- Drives a 120 mm fan: 12 V, 3 W, 2,200 rpm, with no position sensor. It must start from any rotor position.
- Datum: the top face of the driver board, on the axis; z toward the rotor.
- Fixed tube through the middle: 11 mm diameter, up to z = 11.5. The part is glued to it.
- Rotor magnet round it: four poles, bore 36 mm, z = 2 to 14.7. The rotor's closed end begins at z = 16.7.
- Board: 1 mm thick, bore 11.4 mm, loose on a shoulder until this part holds it down. Its parts stand up to 2 mm tall.
- Four 1 mm holes in the board, on a 9.5 mm radius at 60°, 120°, 180° and 240°, take the winding's ends.
- 40,000 a year.

A single-phase winding can rest at a dead point. Six poles wound in three phases under a four-pole magnet have none, so the fan can start from any position. Wound stators are a trade item, so this one is bought to this outline.

The pole shoes lie on a 17.5 mm radius, 0.5 mm inside the magnet. Each spans 52° of its 60°, which leaves slots of over 2 mm for the winding wire. The steel is 6 mm high, and the coils stand 2 mm beyond it at both ends. Their lower ends are 3 mm above the board, clear of its parts.

A 5 mm skirt, 13.6 mm in diameter, stands on the board and presses it on its shoulder. The 11.1 mm bore leaves 0.05 mm a side for glue.

Four 0.8 mm pins reach 0.8 mm through the board for soldering. Being on four of six places, they fit one way only.

The part in CadQuery (millimetres):

```python
"""Stator. Six wound poles on a ring, with the winding's four pins; the bobbin's skirt holds the board on its shoulder.

z = 0 is the lower face of the steel, 5 above the board's top face. STATOR_Z and BOARD_Z are heights above the fan's outlet face.
"""

from math import cos, radians, sin
import cadquery as cq

TUBE_D = 11
STATOR_R = 17.5
STATOR_Z = 9.5
STATOR_H = 6
SKIRT_D = 13.6
POLES, POLE_W, SHOE_ARC, COIL_IN, COIL_OUT, COIL_W = 6, 3, 52, 7.8, 14, 8  # three phases under a four-pole magnet have no dead point
BOARD_T = 1
BOARD_Z = 3.5
BOARD_HOLE = 11.4
LEAD_HOLE = 1
COIL_PINS = [(round(9.5 * cos(radians(a)), 1), round(9.5 * sin(radians(a)), 1)) for a in range(60, 241, 60)]  # U, V, W and star point, which fit the board one way only


def ring(outer, inner, height):
    return cq.Workplane("XY").circle(outer / 2).circle(inner / 2).extrude(height)


skirt = STATOR_Z - BOARD_Z - BOARD_T
stator = ring(TUBE_D + 4, TUBE_D + 0.1, STATOR_H).union(
    ring(SKIRT_D, BOARD_HOLE, skirt).translate((0, 0, -skirt))
)

shoe_in = STATOR_R - 2
c, s = cos(radians(SHOE_ARC / 2)), sin(radians(SHOE_ARC / 2))
shoe = (
    cq.Workplane("XY")
    .moveTo(shoe_in * c, -shoe_in * s)
    .lineTo(STATOR_R * c, -STATOR_R * s)
    .threePointArc((STATOR_R, 0), (STATOR_R * c, STATOR_R * s))
    .lineTo(shoe_in * c, shoe_in * s)
    .threePointArc((shoe_in, 0), (shoe_in * c, -shoe_in * s))
    .close()
    .extrude(STATOR_H)
)
tooth = (
    cq.Workplane("XY")
    .center((COIL_IN + STATOR_R) / 2 - 1, 0)
    .rect(STATOR_R - COIL_IN, POLE_W)
    .extrude(STATOR_H)
)
coil = (
    cq.Workplane("XY", origin=(0, 0, -2))
    .center((COIL_IN + COIL_OUT) / 2, 0)
    .rect(COIL_OUT - COIL_IN, COIL_W)
    .extrude(STATOR_H + 4)
    .edges("|Z")
    .fillet(1.5)
)
pole = shoe.union(tooth).union(coil)
for i in range(POLES):
    stator = stator.union(pole.rotate((0, 0, 0), (0, 0, 1), i * 360 / POLES))

pins = (
    cq.Workplane("XY", origin=(0, 0, BOARD_Z - 0.8 - STATOR_Z))
    .pushPoints(COIL_PINS)
    .circle(LEAD_HOLE / 2 - 0.1)
    .extrude(STATOR_Z - BOARD_Z)
)

result = stator.union(pins)
```
